A sliding knife cuts a 525 mm wide straw mat against a fixed edge under a cross rail. Design the fixed edge. Ten a year.

Datum: the rail's nut slot (x = 0, toward the open knife), the rail's underside (z = 0), the machine's middle (y = 0).
- The rail is 30 mm wide, with M6 nuts anywhere along the slot.
- The knife's flat top runs at z = -5.05, out to y = ±290. Closed, the deepest point of its V reaches x = 16, and it must pass the edge by 5 mm.
- The running mat is held off at x = 24 above the edge and x = 28 below it. It must not touch the edge.
- Guide pads are screwed up under the blade from y = ±270 outward, with M6 at ±298 and ±317.
- Frame rails stand at y = ±350.
- Cutting force: 1,000 N toward the rail.
- Dusty, abrasive straw.

The edge must lie between x = 21, for the knife to pass, and x = 24, where the mat runs. I put it at 22 mm. That is only 7 mm beyond the rail's face, so the rail backs the blade almost to its edge.

A 5 mm plate on the rail leaves 0.05 mm to the knife. Such a gap needs flat faces, so the blade is laser-cut from O1, hardened, and ground on both faces and then on the edge. The rail is not ground: an extrusion of this length can bow by some tenths of a millimetre, and without shims the screws would pull the blade to its shape, several times the gap. I ask the frame's designer to have the rail built in with its hollow side down, because on a rail that bows downward shims would push the blade into the knife. At assembly, steel shims as wide as the rail fill the hollow at the screws, the pads' too, until the lower face lies 5 mm under the rail's ends and a straightedge along it shows no more than 0.03 mm. The gap to the knife then stays between 0.02 and 0.08 mm. The edge angle is 60°: sturdy, since the knife brings the keen side.

Four screws at y = ±80 and ±240 carry the 1,000 N, but not evenly. The V cuts at two places at once, 500 N each, and a screw takes about 500 N as the cut passes it. On the 20 mm² of an M6 thread that is 25 N/mm², which is little. The knife sweeps under them, so their heads are countersunk into the lower face. The pads' four holes lie outside the knife and stay plain.

The blade is 656 mm long. It runs 11 mm past the outer pad screws and leaves 22 mm to each frame rail.

The model, in FreeCAD:

```python
"""Fixed blade. z = 0 is its lower face, 5 mm below the rail's underside; shims at the screws keep it straight."""

import math
import FreeCAD as App
import Part
from FreeCAD import Vector

CLEAR = {3: 3.4, 4: 4.5, 5: 5.5, 6: 6.6, 8: 9, 10: 11, 12: 12.5}  # holes for screws
SINK = 13.44  # the head of a countersunk screw M6, ISO 10642
KNIFE = 5
BLADE_EDGE = 22
BLADE_HALF = 328
BLADE_BEVEL = 60
PAD_BOLTS_Y = (298, 317)
KNIFE_BOLTS_Y = (-240, -80, 80, 240)


def tan(degrees):
    return math.tan(math.radians(degrees))


section = Part.makePolygon([
    Vector(-14, -BLADE_HALF, 0),
    Vector(BLADE_EDGE, -BLADE_HALF, 0),
    Vector(BLADE_EDGE - KNIFE / tan(BLADE_BEVEL), -BLADE_HALF, KNIFE),
    Vector(-14, -BLADE_HALF, KNIFE),
    Vector(-14, -BLADE_HALF, 0),
])
blade = Part.Face(section).extrude(Vector(0, 2 * BLADE_HALF, 0))
corners = [e for e in blade.Edges if abs(e.CenterOfMass.x + 14) < 1e-6 and abs(e.Length - KNIFE) < 1e-6]
blade = blade.makeFillet(3, corners)

for y in KNIFE_BOLTS_Y:
    blade = blade.cut(Part.makeCylinder(CLEAR[6] / 2, KNIFE, Vector(0, y, 0)))
    blade = blade.cut(Part.makeCone(SINK / 2, CLEAR[6] / 2, (SINK - CLEAR[6]) / 2, Vector(0, y, 0)))
for y in PAD_BOLTS_Y:
    for s in (-1, 1):
        blade = blade.cut(Part.makeCylinder(CLEAR[6] / 2, KNIFE, Vector(0, s * y, 0)))

result = blade
Part.show(result)
```
